The lid covers the dust bin on top of a household robot vacuum cleaner; 30,000 a year. Datum: the centre of its round edge, on the deck that it rests on.

It lies flush in a recess 2.5 mm deep, radius 90.4, cut straight 73.1 ahead of the centre. It swings 100° on two hinges at x ±38, with their axis 84 ahead and 2 below the deck, under fixed skin. Each hinge has 21.4 mm for an arm, flanked by 3.7 mm bearing slots that end 14.1 from its middle. There are 18 mm free below the axis, and the deck is open from 11 to 32 behind it.

A 6 x 3 magnet sits 76 behind the centre, face 3 below the deck, in a 10.4 mm well; it must hold the lid. A hollow in the shell, 40 mm wide, lets a fingertip under the lid's rear edge. The shut lid keeps the bin down on a foam gasket, squeezed from 3 mm to 2; the bin's top then lies 1.9 below the deck. The open lid may be pushed with 5 N at its far edge.

The axis lies under the fixed skin, 12 mm ahead of the lid's straight edge, so a straight arm would hit that skin. Each arm is a gooseneck that dips 16.5 mm below the axis and comes up behind the skin.

A 5 N push at 174 mm gives 435 N mm in each arm. The neck is 4 mm thick and about 19 wide, so it sees 435/51 = 9 MPa, which ABS carries easily. Lid, arms and 3.5 mm trunnions are therefore one ABS moulding. The arms' sides lean 3.5°, because the mould's halves shut on each other there.

The arm's foot runs 31 mm back from the axis to spread the load into the 2.5 mm plate. It is cored out to ribs, since a solid foot would sink the visible top.

A 9 mm boss holds a second 6 x 3 magnet, 0.2 mm above the first. Two ribs, 80 long and 1.9 high, press on the bin's cover.

The part in FreeCAD (millimetres):

```python
"""Lid. The front is -y; z counts from the floor under the robot, 72.5 below the deck."""

from math import cos, radians, sin, tan

import FreeCAD as App
import Part
from FreeCAD import Vector

THIN = 1.6
SHELL_WALL = 2.5
RIB = 1.4
DRAFT, FINE, SHUT = 1, 0.6, 3.5  # degrees: on walls, on ribs and bosses, and where the mould's halves shut on each other
SIDES = (-1, 1)
HEIGHT = 75
FAN_Y = 31
BIN_Y = (-45, 55)
Z_BIN_COVER = 69
LID_R = 90
LID_Y = -72
Z_LID = HEIGHT - SHELL_WALL
HINGE_X = 38
HINGE_Y = -84
HINGE_Z = 70.5
HINGE_HALF = 10.5
TRUNNION_D = 3.5
HINGE_FOOT, HINGE_RIBS, MAGNET_Y, Z_MAGNET = 31, 5, 76, 69.7


def polar(r, angle):
    """A point in (y, z)."""
    return Vector(0, r * cos(radians(angle)), r * sin(radians(angle)))


def drawn(x0, x1, y0, y1, z0, z1, draft):
    """A block from z0 to z1, up or down, narrowing by the draft."""
    wires = []
    for z, inset in ((z0, 0), (z1, abs(z1 - z0) * tan(radians(draft)))):
        a, b, c, d = x0 + inset, x1 - inset, y0 + inset, y1 - inset
        wires.append(Part.makePolygon([Vector(a, c, z), Vector(b, c, z), Vector(b, d, z), Vector(a, d, z), Vector(a, c, z)]))
    return Part.makeLoft(wires, True, True)


def lid_plate():
    x = (LID_R ** 2 - LID_Y ** 2) ** 0.5
    left, right = Vector(-x, LID_Y, Z_LID), Vector(x, LID_Y, Z_LID)
    rim = Part.Arc(right, Vector(0, LID_R, Z_LID), left).toShape()
    plate = Part.Face(Part.Wire([Part.makeLine(left, right), rim])).extrude(Vector(0, 0, HEIGHT - Z_LID))
    corners = [e for e in plate.Edges if e.CenterOfMass.y < LID_Y + 1 and abs(e.CenterOfMass.x) > 1]
    return plate.makeFillet(12, corners)


def gooseneck():
    """The lid's hinge arm in (y, z), about its pivot; its foot spreads the load into the lid."""
    reach = LID_Y - HINGE_Y
    heel = polar(reach + 4.5, -28)
    outer, inner = Vector(0, -2.4, -reach - 4.3), Vector(0, 1.6, -reach - 0.3)
    back, front = Vector(0, -2.6, 0), Vector(0, 1.45, 0)
    throat = Vector(0, reach - 0.1, -3.6)
    edges = [
        Part.Arc(heel, polar(reach + 4.5, -60), outer).toShape(),
        Part.makeLine(outer, back),
        Part.Arc(back, Vector(0, -0.6, 1.75), front).toShape(),
        Part.makeLine(front, inner),
        Part.Arc(inner, polar(reach + 0.4, -48), throat).toShape(),
    ]
    edges += Part.makePolygon([throat, Vector(0, reach, 3.5), Vector(0, HINGE_FOOT, 3.5), Vector(0, HINGE_FOOT, 2.2), heel]).Edges
    return Part.Face(Part.Wire(edges))


def hinge_flanks():
    """The arm's two sides, which lean with the mould's blade; it has its full width at the pivot."""
    half = HINGE_HALF + (Z_LID + 1.2 - HINGE_Z) * tan(radians(SHUT))
    return drawn(-half, half, -10, HINGE_FOOT + 2, Z_LID + 1.2, 50, SHUT)


def hinge_arm():
    profile = gooseneck().translated(Vector(-HINGE_HALF - 1, 0, HINGE_Z))
    arm = profile.extrude(Vector(2 * HINGE_HALF + 2, 0, 0)).common(hinge_flanks())
    pitch = (2 * HINGE_HALF - RIB - 0.6) / (HINGE_RIBS - 1)
    half = (pitch - RIB) / 2 + 0.15
    for i in range(HINGE_RIBS - 1):  # the foot is cored out to ribs
        x = (i - (HINGE_RIBS - 2) / 2) * pitch
        arm = arm.cut(drawn(x - half, x + half, LID_Y - HINGE_Y + 1.4, HINGE_FOOT + 2, Z_LID - 14, Z_LID, FINE))
    for s in SIDES:
        arm = arm.fuse(Part.makeCylinder(TRUNNION_D / 2, 3.3, Vector(s * (HINGE_HALF - 0.3), 0, HINGE_Z), Vector(s, 0, 0)))
    return arm.removeSplitter()


arm = hinge_arm()
parts = [arm.translated(Vector(s * HINGE_X, HINGE_Y, 0)) for s in SIDES]

boss_h = Z_LID - Z_MAGNET
parts.append(Part.makeCone(4.5 - boss_h * tan(radians(DRAFT)), 4.5, boss_h, Vector(0, MAGNET_Y, Z_MAGNET)))

for y in (BIN_Y[0] + 15, FAN_Y):  # these hold the bin down on its gasket
    z = Z_BIN_COVER + THIN
    parts.append(Part.makeBox(80, 1.2, Z_LID - z, Vector(-40, y - 0.6, z)))

lid = lid_plate().multiFuse(parts)
lid = lid.cut(Part.makeCylinder(6.1 / 2, 3, Vector(0, MAGNET_Y, Z_MAGNET)))

result = lid.removeSplitter()
Part.show(result)
```
